We need the outer wall of an inflatable forearm sleeve, 50 a year, which holds eight ring-shaped air pouches against the arm. Measured from the wrist edge, the pouches centre at 18 mm and then every 25 mm; empty, they are 1 mm thick, and the wall must then close on an arm 180 mm round at 18 mm and 250 mm round at 193 mm. A zip with 16 mm tapes runs its full 250 mm length and needs an 8 mm opening. A cuff, sewn on outside, covers the wall's last 40 mm at the elbow. Eight 3 mm tube ports cross the inner face 10 mm to one side of the zip's centreline, at 28 mm and then every 25 mm, leaning out toward the elbow at 30° to the wall. Air reaches 0.01 N/mm² at worst, and the wall must not give way outward.

The wall has to turn air pressure into pressure on the arm, so it is coated nylon that hardly stretches, 1 mm thick. At the last pouch the pull is 0.01 × 41 = 0.41 N/mm. One panel, laser-cut and wrapped, makes the whole cone: 29 mm outside radius at the wrist and a 3.6° half angle, so the closed girth follows the arm.

The section is round below, with a flat panel on top where the zip and ports can lie flat. The opening is 8 mm wide.

A 3 mm stem at 30° makes a 6 mm long oval, and moves 1.7 mm on its way through the cloth. Each slot is therefore 8.2 × 3.2 mm, with its middle 0.9 mm nearer the elbow than the port. It stays 0.4 mm clear of the zip tape.

Shallow lines, 0.8 mm wide, lie midway between the rows, on the outside. Two hem lines run down the left flank.

The model, in build123d:

```python
"""Shell."""

import math
from build123d import *

WRIST_R = 29
LENGTH = 250  # wrist to elbow
TAPER = 3.6
SHELL_T = 1
FLATS = (40, 104, 153)  # where the right flank, the closure panel and the left flank face, in degrees from +x
CORNER_R = 4  # ridge and shoulder, between those flats
QUILT_W, QUILT_DEPTH = 0.8, 0.25
HEM_LINES = (7, 10)  # a double seam runs down the left flank, that far from the shoulder, and its first line goes on over the cuff
CUFF_W = 40
ANCHOR_X = 9.5
ANCHOR_Y = 10
ANCHOR_D = 3
TUBE_SLOT, TUBE_SLOT_Y = (8.2, ANCHOR_D + 0.2), 0.9
ZIP_X, ZIP_GAP = -0.5, 8
ROWS = range(8)
FIRST_ROW, ROW_PITCH = 18, 25
CUT = Mode.SUBTRACT


def sin(angle):
    return math.sin(math.radians(angle))


def cos(angle):
    return math.cos(math.radians(angle))


def tan(angle):
    return math.tan(math.radians(angle))


def polar(r, angle):
    return (r * cos(angle), r * sin(angle))


def radius(y):
    """Of the shell's outside."""
    return WRIST_R + y * tan(TAPER)


def row_y(row):
    return FIRST_ROW + row * ROW_PITCH


PANEL, FLANK = [Rot(0, 90 - flat, 0) * Pos(0, 0, WRIST_R) * Rot(TAPER, 0, 0) for flat in FLATS[1:]]  # on the outside of the closure panel and the left flank, in the shell's frame


def tube_slot(row):
    """Its middle, in the panel's frame."""
    return (ANCHOR_X, row_y(row) + ANCHOR_Y + TUBE_SLOT_Y)


def cone(y0, y1, out):
    """The solid inside the shell's outer face, grown by out."""
    right, panel, left = FLATS
    with BuildPart() as solid:
        for y in (y0, y1):
            r = radius(y) + out
            with BuildSketch(Plane.XZ.offset(-y)):
                with BuildLine():
                    corners = [polar(r / cos((b - a) / 2), (a + b) / 2) for a, b in ((right, panel), (panel, left))]
                    FilletPolyline(polar(r, right), *corners, polar(r, left), radius=CORNER_R + out)
                    ThreePointArc(polar(r, left), (0, -r), polar(r, right))
                make_face()
        loft(ruled=True)
    return solid.part


def wrap(y0, y1, inner, outer, gap=ZIP_GAP):
    """A band of cloth round the sleeve, open at the zip."""
    with BuildPart() as band:
        add(cone(y0, y1, outer))
        add(cone(y0 - 1, y1 + 1, inner), mode=CUT)
        with Locations(PANEL * Pos(ZIP_X, LENGTH / 2, 0)):
            Box(gap, LENGTH + 20, 10, mode=CUT)
    return band.part


QUILT_LINES = [row_y(row) + ROW_PITCH / 2 for row in ROWS[:-1]]


def hem(beside, y0, y1):
    """The ends of a line down the left flank, in the flank's frame."""
    return [(radius(y) * tan((FLATS[2] - FLATS[1]) / 2) - beside, y) for y in (y0, y1)]


HEMS = [hem(beside, -1, LENGTH - CUFF_W) for beside in HEM_LINES]


def hem_groove(ends, out=0):
    with BuildPart() as groove:
        with BuildSketch(FLANK * Pos(0, 0, out)):
            Polygon(*[(x + side * QUILT_W / 2, y) for side in (1, -1) for x, y in ends[::side]], align=None)
        extrude(amount=QUILT_DEPTH, both=True)
    return groove.part


with BuildPart() as shell:
    add(wrap(0, LENGTH, -SHELL_T, 0))
    for y in QUILT_LINES:
        add(wrap(y - QUILT_W / 2, y + QUILT_W / 2, -QUILT_DEPTH, 1), mode=CUT)
    for ends in HEMS:
        add(hem_groove(ends), mode=CUT)
    with BuildSketch(PANEL):
        with Locations(*map(tube_slot, ROWS)):
            SlotOverall(*TUBE_SLOT, rotation=90)
    extrude(amount=1.5 * SHELL_T, both=True, mode=CUT)

result = shell.part
```
